- Seals a small cover over the backup batteries on a robot's base, against oil mist and dust.
- Datum: the centre of the cover's joint face.
- Cover: 60 × 126 mm outside with 5 mm corners, and a 4 mm wall. Round bosses of 16 mm carry its screws.
- Screws: four M4 on 50 × 116 mm.
- Base: a flat milled face, with a cable grommet 19 mm across centred 49 mm from the datum on the long axis.
- The joint closes on the gasket alone and is opened for battery changes.
- One per robot, 300 a year.

NBR withstands oil, and a flat gasket can be cut from sheet at any volume. I take 1 mm sheet, squeezed to about 0.8 mm, which makes up for small errors in two machined faces.

The outline follows the cover. The opening is 52 × 118 mm, so a 4 mm band lies under the wall, and the grommet's edge at 58.5 mm stays inside the opening's 59 mm.

The corners decide whether it seals. A square opening would cut into the screw holes, so its corners have 16 mm radius. That leaves about 3 mm of rubber inside each 4.5 mm hole and 2.75 mm outside it, and near the holes the band rests on the cover's bosses.

CAD program (build123d, mm):

```python
"""Battery gasket."""

from typing import NamedTuple
from build123d import *

STOCK = 2.5
LEAD = 0.5  # lead-in of seats and spigots
GASKET = 1
CLEAR = {3: 3.4, 4: 4.5, 5: 5.5, 6: 6.6, 8: 9, 10: 11}
UP = (0, 0, 1)
REAR = (1, 0, 0)
FAR = (0, 1, 0)
ON_FLOOR = (Align.CENTER, Align.CENTER, Align.MIN)


class Holes(NamedTuple):
    """Holes into a face whose normal points out of the metal. kind: drill, tap or ream; head: a counterbore's diameter, sunk by sink."""
    face: Plane
    points: list
    d: float
    depth: float
    kind: str = "drill"
    through: bool = False
    head: float = 0
    sink: float = 0


class Pocket(NamedTuple):
    """A rounded rectangle cleared from its floor up by rise. void: the width that is open before; island: a round boss that stays;
    flanks: a slot whose width fits."""
    face: Plane
    long: float
    wide: float
    corner: float
    rise: float
    void: float = 0
    island: float = 0
    fit: bool = False
    flanks: bool = False


class Facing(NamedTuple):
    """A face that is cut right across."""
    face: Plane
    long: float
    wide: float
    rise: float = STOCK + 2


def face_at(origin, normal, x=None):
    return Plane(origin, x_dir=x or (FAR if normal[0] else REAR), z_dir=normal)


def corners_of(long, wide, at=(0, 0)):
    return [(at[0] + i * long / 2, at[1] + j * wide / 2) for i, j in ((1, 1), (-1, 1), (-1, -1), (1, -1))]


def oblong(face, long, wide, corner=0, at=(0, 0)):
    """A rectangle with round corners; at the limit a slot or a circle."""
    with BuildSketch(face) as sketch, Locations(at):
        if long == wide == 2 * corner:
            Circle(corner)
        elif wide == 2 * corner:
            SlotOverall(long, wide)
        elif corner:
            RectangleRounded(long, wide, corner)
        else:
            Rectangle(long, wide)
    return sketch.sketch


def outline(face, points):
    """A polygon; a third number rounds that corner."""
    turning = sum(a[0] * b[1] - a[1] * b[0] for a, b in zip(points, [*points[1:], points[0]]))
    with BuildSketch(face) as sketch:
        Polygon(*[p[:2] for p in (points if turning > 0 else points[::-1])], align=None)
        for u, v, radius in (p for p in points if len(p) == 3):
            fillet(sketch.vertices().sort_by_distance((u, v, 0))[0], radius)
    return sketch.sketch


def revolved(profile, face=Plane.XY, mode=Mode.ADD):
    """Revolves an outline (r, z) about the normal of the face."""
    half = Plane(face.origin, x_dir=face.x_dir, z_dir=-face.y_dir)
    revolve(outline(half, profile), Axis(face.origin, face.z_dir), mode=mode)


def tube(bore, d, start, end, face=Plane.XY, mode=Mode.ADD):
    revolved([(bore / 2, start), (d / 2, start), (d / 2, end), (bore / 2, end)], face, mode)


def machine(*features):
    """Cuts faces, pockets and holes into the piece in hand."""
    for f in features:
        if isinstance(f, Facing):
            extrude(oblong(f.face, f.long, f.wide), f.rise, mode=Mode.SUBTRACT)
        elif isinstance(f, Pocket) and f.island:
            tube(f.island, f.wide, 0, f.rise, f.face, Mode.SUBTRACT)
        elif isinstance(f, Pocket) and f.fit:
            r = f.wide / 2
            revolved([(0, 0), (r, 0), (r, f.rise - LEAD), (r + LEAD, f.rise), (0, f.rise)], f.face, Mode.SUBTRACT)
        elif isinstance(f, Pocket):
            extrude(oblong(f.face, f.long, f.wide, f.corner), f.rise, mode=Mode.SUBTRACT)
        else:
            with Locations(f.face), Locations(*f.points):
                Cylinder(f.d / 2, f.depth, align=(Align.CENTER, Align.CENTER, Align.MAX), mode=Mode.SUBTRACT)
                if f.head:
                    Cylinder(f.head / 2, f.sink, align=(Align.CENTER, Align.CENTER, Align.MAX), mode=Mode.SUBTRACT)


BOX_TOP = 139
BATTERY_SEAT = face_at((199, 0, BOX_TOP), UP)
BATTERY_BOX = (60, 126, 41)
BATTERY_HOLES = Holes(BATTERY_SEAT, corners_of(50, 116), 4, 8, "tap", True)
COVER_WALL = 4


def window(thick, long, wide, corner, at=(0, 0)):
    return Pocket(face_at((*at, 0), UP), long, wide, corner, thick)


def gasket(sketch, opening, points, screw):
    with BuildPart() as piece:
        extrude(sketch, GASKET)
        machine(opening)
        with Locations(*points):
            Cylinder(CLEAR[screw] / 2, GASKET, align=ON_FLOOR, mode=Mode.SUBTRACT)
    return piece.part


long, wide, _ = BATTERY_BOX

result = gasket(oblong(Plane.XY, long, wide, 5), window(GASKET, long - 2 * COVER_WALL, wide - 2 * COVER_WALL, 16), BATTERY_HOLES.points, 4)
```
